Removable skin for a robot cabinet's left side and half its rear. Datum: the cabinet's middle at floor level. The left face is x = -300, the rear y = -500, their corner radius 90.

- Neighbours: right cover from x = 0.5, nose from y = 257.
- Skirt below: top edge at 90.5 mm up to y = -123, rising to 152.5 at y = -3. Keep a 5 mm joint.
- Top edge: 780 mm.
- M4 threads behind the side: y = -321 and 126, heights 185 and 696. None at the rear.
- Rear sockets: down to 769 mm, as far as x = -166. Knob: 26 mm across at x = 0, height 768.
- Corner light: 13 mm high at 757, ending 103.5 mm from the sharp corner each way.
- Stop button: 22 mm neck, y = -100, height 640.
- Fan: y = 60, height 600; M4 threads on a 105 mm square; 50 cm² of inlet.
- 60 a year.

Threads exist only along the side, so the rear half must hang from it. One sheet wraps the corner, which leaves no seam there and lets ribs be bonded inside to hold the rear leg. It is 2 mm 5052, cut flat by laser with every opening, then rolled once to the 90 mm outside radius. That needs no tooling.

The lower edge copies the skirt's step, 5 mm above it. The top edge drops to 765 mm below the sockets, out to x = -170, and slopes back up by x = -206. An arc of 14 mm radius clears the knob by 1 mm.

The light's slot is 16 mm high, so 1.5 mm shows above and below the lens. It runs round the corner, 106 mm each way.

Nine slots, each 7 mm wide, fill a 110 mm circle in front of the fan. Together they open about 57 cm². Four 4.8 mm holes hold the fan, and a 22.4 mm hole takes the stop button.

The four fixing holes are 5.4 mm for M4 screws. That play lets the joints be evened out before tightening.

The model, in CadQuery:

```python
"""Left cover."""

from math import sqrt
import cadquery as cq

CLEAR = {2.5: 2.9, 3: 3.4, 4: 4.5, 5: 5.5, 6: 6.6, 8: 9}
LENGTH = 1000
WIDTH = 600
END_Y, NOSE_Y, SIDE_X = -LENGTH / 2, LENGTH / 2, WIDTH / 2
CORNER_R = 90
SEAM_Y, SEAM = 256, 1  # where the side covers meet the nose
SKIN = 2
LINE_LOW, LINE_HIGH, LINE_GAP, RAMP_Y = 93, 155, 5, (-123, -3)  # the open joint between skirt and covers
BAND_Z, PANEL_Z, PANEL_X = 780, 765, (170, 206)
LIGHT_Z = 757
LIGHT_H = 16
LIGHT_REACH = 106
COVER_SCREWS = [(y, z) for y in (-321, 126) for z in (185, 696)]
KNOB_Z = 768
KNOB_D = 26
STOP_D = 22
STOP_Y = -100
SIDE_STOP_Z = 640
FAN_Y = 60
FAN_Z = 600
FAN_W = 120
FAN_SCREW = 52.5
LOUVRE_W = 7
LOUVRE_PITCH = 11


def below_line(rise):
    """Side view of all that lies under the stepped line, moved up by rise."""
    return [(END_Y - 1, 0), (NOSE_Y, 0), (NOSE_Y, LINE_HIGH + rise), (RAMP_Y[1], LINE_HIGH + rise), (RAMP_Y[0], LINE_LOW + rise), (END_Y - 1, LINE_LOW + rise)]


def light_shape(height):
    """A round-ended bar that wraps the corner at the lights' height."""
    r = height / 2
    run = LIGHT_REACH - r
    bar = cq.Workplane("XY", origin=(-SIDE_X, END_Y, LIGHT_Z)).box(2 * run, 2 * run, height)
    on_end = cq.Workplane("XZ", origin=(-SIDE_X + run, END_Y, LIGHT_Z)).circle(r).extrude(10, both=True)
    on_side = cq.Workplane("YZ", origin=(-SIDE_X, END_Y + run, LIGHT_Z)).circle(r).extrude(10, both=True)
    return bar.union(on_end).union(on_side)


FAN_SCREWS = [(FAN_Y + y, FAN_Z + z) for y in (FAN_SCREW, -FAN_SCREW) for z in (FAN_SCREW, -FAN_SCREW)]

# The bent strip
part = (
    cq.Workplane("XY", origin=(0, 0, LINE_LOW))
    .moveTo(-SEAM / 2, END_Y)
    .lineTo(-SIDE_X + CORNER_R, END_Y)
    .tangentArcPoint((-SIDE_X, END_Y + CORNER_R), relative=False)
    .lineTo(-SIDE_X, SEAM_Y)
    .lineTo(-SIDE_X + SKIN, SEAM_Y)
    .lineTo(-SIDE_X + SKIN, END_Y + CORNER_R)
    .tangentArcPoint((-SIDE_X + CORNER_R, END_Y + SKIN), relative=False)
    .lineTo(-SEAM / 2, END_Y + SKIN)
    .close()
    .extrude(BAND_Z - LINE_LOW)
)
part = part.cut(cq.Workplane("YZ").polyline(below_line(LINE_GAP / 2)).close().extrude(WIDTH, both=True))

panel = (
    cq.Workplane("XZ", origin=(0, END_Y, 0))
    .polyline([(-PANEL_X[1], BAND_Z), (-PANEL_X[0], PANEL_Z), (PANEL_X[0], PANEL_Z), (PANEL_X[1], BAND_Z)])
    .close()
    .extrude(-SKIN)
)
knob = cq.Workplane("XZ", origin=(0, END_Y, 0)).center(0, KNOB_Z).circle(KNOB_D / 2 + 1).extrude(-SKIN)
part = part.cut(panel).cut(knob).cut(light_shape(LIGHT_H))

# Holes through the side
for places, d in [
    (COVER_SCREWS, CLEAR[4] + 0.9),
    ([(STOP_Y, SIDE_STOP_Z)], STOP_D + 0.4),
    (FAN_SCREWS, CLEAR[4] + 0.3),
]:
    part = part.cut(cq.Workplane("YZ", origin=(-SIDE_X, 0, 0)).pushPoints(places).circle(d / 2).extrude(SKIN))

# air inlet
for rise in range(-4 * LOUVRE_PITCH, 5 * LOUVRE_PITCH, LOUVRE_PITCH):
    louvre = (
        cq.Workplane("YZ", origin=(-SIDE_X, FAN_Y, FAN_Z + rise))
        .slot2D(2 * round(sqrt((FAN_W / 2 - 5) ** 2 - rise ** 2)), LOUVRE_W)
        .extrude(SKIN)
    )
    part = part.cut(louvre)

result = part
```
